When the rider lets go, a tractor's tiller must return to straight ahead, and it may turn only 60° each way. A lever under the deck does both.

- It sits on a vertical spindle of 25 mm diameter with four flats, 20.4 mm across. Above it lies a sensor hub, 36 mm in diameter.
- The full spindle section ends 7 mm below that hub. A nut, 32 mm in diameter, follows on an M20 thread and must clamp lever and hub.
- A tension spring of 2 mm wire pulls from a post 165 mm from the axis; its hook sits 61 mm from the axis.
- Two fixed round pins, 20 mm in diameter, stand 60 mm from the axis, at 79.5° either side of the spring's line.
- The rider can force the tiller against a pin with 100 Nm.
- Indoor air, no oil. 150 a year.

Two stop pins fix the lever's width: at 60° of turn, a pin 79.5° round touches a flank 10 mm from the centreline. The arm is therefore 20 mm wide. It meets the pin 56.6 mm out, with 100 / 0.0566 = 1.77 kN.

At the edge of the 42 mm round hub that gives 67 Nm on a section 8 × 20 mm, or 126 MPa. S355 takes it with a factor of 2.8.

The plate is 8 mm thick, 1 mm more than the spindle section left below the sensor hub, so the nut clamps the lever and not the spindle. A square hole of 20.65 mm slides over the flats. The hook's hole is 4.5 mm, near the arm's end at 66 mm. The whole piece is flat, so it is laser-cut, drilled and zinc-plated.

CAD program (CadQuery, mm):

```python
"""Centring lever."""

import cadquery as cq

CLEAR = {3: 3.4, 4: 4.5, 5: 5.5, 6: 6.6, 8: 9, 10: 11, 12: 13.5, 16: 17.5}  # ISO 273 medium
SQUARE = 20.4
LEVER_T = 8
LEVER_R = 66
LEVER_W = 20

arm = (
    cq.Workplane("XY")
    .center(LEVER_R / 2, 0)
    .rect(LEVER_R, LEVER_W)
    .extrude(LEVER_T)
    .edges("|Z")
    .fillet(6)
)

square = (
    cq.Workplane("XY")
    .rect(SQUARE + 0.25, SQUARE + 0.25)
    .extrude(LEVER_T)
    .edges("|Z")
    .fillet(2)
)

screw_hole = (
    cq.Workplane("XY")
    .center(LEVER_R - 5, 0)
    .circle(CLEAR[4] / 2)
    .extrude(LEVER_T)
)

result = (
    cq.Workplane("XY")
    .circle(21)
    .extrude(LEVER_T)
    .union(arm)
    .cut(square)
    .cut(screw_hole)
)
```
